- Closes the bottom of an electrical cabinet, inside a welded frame of 60 mm square tube. It keeps dirt out and catches dropped screws; no equipment stands on it.
- Datum: the middle of the front rail's front face, with y to the rear.
- It lies on three cross rails: y = 0 to 60, 475 to 535 and 1,063.5 to 1,123.5 mm. Two side rails, their tops level with those of the cross rails, run from y = 60 to 1,063.5 mm between the legs. The legs, 60 mm square, rise past the sheet at its four corners. Side rails and legs have inner faces at x = ±738.5 mm.
- Two posts, 60 mm square, stand on the middle rail at x = ±450, y = 505 mm.
- M4 threads in the front rail must stay usable: at x = ±125 and ±155, y = 14 mm for door catches, and at x = ±187 and ±547, y = 35 mm for a guard.
- 150 a year, coated together with the frame.

Between the rails nothing stands on this sheet, so there it only has to carry itself. In 1.2 mm DC01 it weighs about 15.5 kg and sags some 3 mm over the longer gap of 528.5 mm, which does no harm here. At 2 mm it would weigh 26 kg.

It is one flat laser-cut blank of 1,507 x 1,105.5 mm, notched at its corners. That leaves 5 mm to each leg, so it drops in despite weld distortion. At front and rear it ends 6 and 12 mm inside the rails' outer faces, and the ledge takes the weld.

The posts pass through 72 mm square openings with 6 mm to spare all round, because they are welded to the rail below and not to the sheet. Eight 4.5 mm holes lie over the rail's M4 threads, so the catches and the guard clamp through the floor into the frame.

Between the legs, from y = 65 to 1,058.5 mm, the sheet laps 15 mm onto each side rail. At 1,467 mm wide throughout, it would leave a 5 mm slot along each of them, and dirt and M4 nuts would fall through. It crosses the welds that join the middle rail to the side rails; the frame's designer is asked to have these ground flush on top, over the rail's full 60 mm, or they would hold the sheet up.

Two kinds of gap remain: a slot of 6 x 72 mm before and behind each post, where its opening reaches past the middle rail, and a 5 mm square beside each leg. Dirt would fall through both, and M4 nuts through the slots, so all are filled with polyurethane sealant after coating, over tape stuck on from below.

The part in CadQuery (millimetres):

```python
"""Floor. The origin lies 635 mm behind the brief's datum, level with the sheet's underside."""

import cadquery as cq

SIDES = (-1, 1)
CLEAR = {3: 3.4, 4: 4.5, 5: 5.5, 6: 6.6, 8: 9, 10: 11, 12: 13.5}
SKIN = 1.5
THIN = 1.2
HALF = 800
BACK = 488.5
INNER = HALF - SKIN
TUBE = 60
LEG_Y = (-605, BACK - TUBE / 2)
FRAME_FRONT = LEG_Y[0] - TUBE / 2
MID_Y = -130
MID_POST_X = 450
GUARD_X = 367
GUARD_Y = -600
GUARD_FOOT_SCREWS = (-180, 180)
STIFFENER_X = 140
CATCH_Y = -621
CATCH_HOLES = 30


def span(size):
    return (-size / 2, size / 2) if isinstance(size, (int, float)) else tuple(sorted(size))


def oblong(x, y, r):
    """A plate of the sheet's thickness with rounded corners."""
    (x0, x1), (y0, y1) = span(x), span(y)
    return (
        cq.Workplane("XY", origin=(x0, y0, 0))
        .box(x1 - x0, y1 - y0, THIN, centered=False)
        .edges("|Z")
        .fillet(r)
    )


CROSS_LONG = 2 * (INNER - TUBE)
CATCH_SCREWS = [(s * STIFFENER_X + t * CATCH_HOLES / 2, CATCH_Y) for s in SIDES for t in SIDES]
GUARD_SCREWS = [(s * GUARD_X + x, GUARD_Y) for s in SIDES for x in GUARD_FOOT_SCREWS]

part = oblong(CROSS_LONG - 10, (FRAME_FRONT + 6, BACK - 12), 3)
part = part.union(oblong(CROSS_LONG + 30, (LEG_Y[0] + TUBE / 2 + 5, LEG_Y[1] - TUBE / 2 - 5), 3))  # laps the side rails between the legs
for s in SIDES:  # the slots that stay open at the posts are sealed after coating
    part = part.cut(oblong(TUBE + 12, TUBE + 12, 5).translate((s * MID_POST_X, MID_Y, 0)))
part = part.cut(
    cq.Workplane("XY").pushPoints(CATCH_SCREWS + GUARD_SCREWS).circle(CLEAR[4] / 2).extrude(THIN)
)

result = part
```
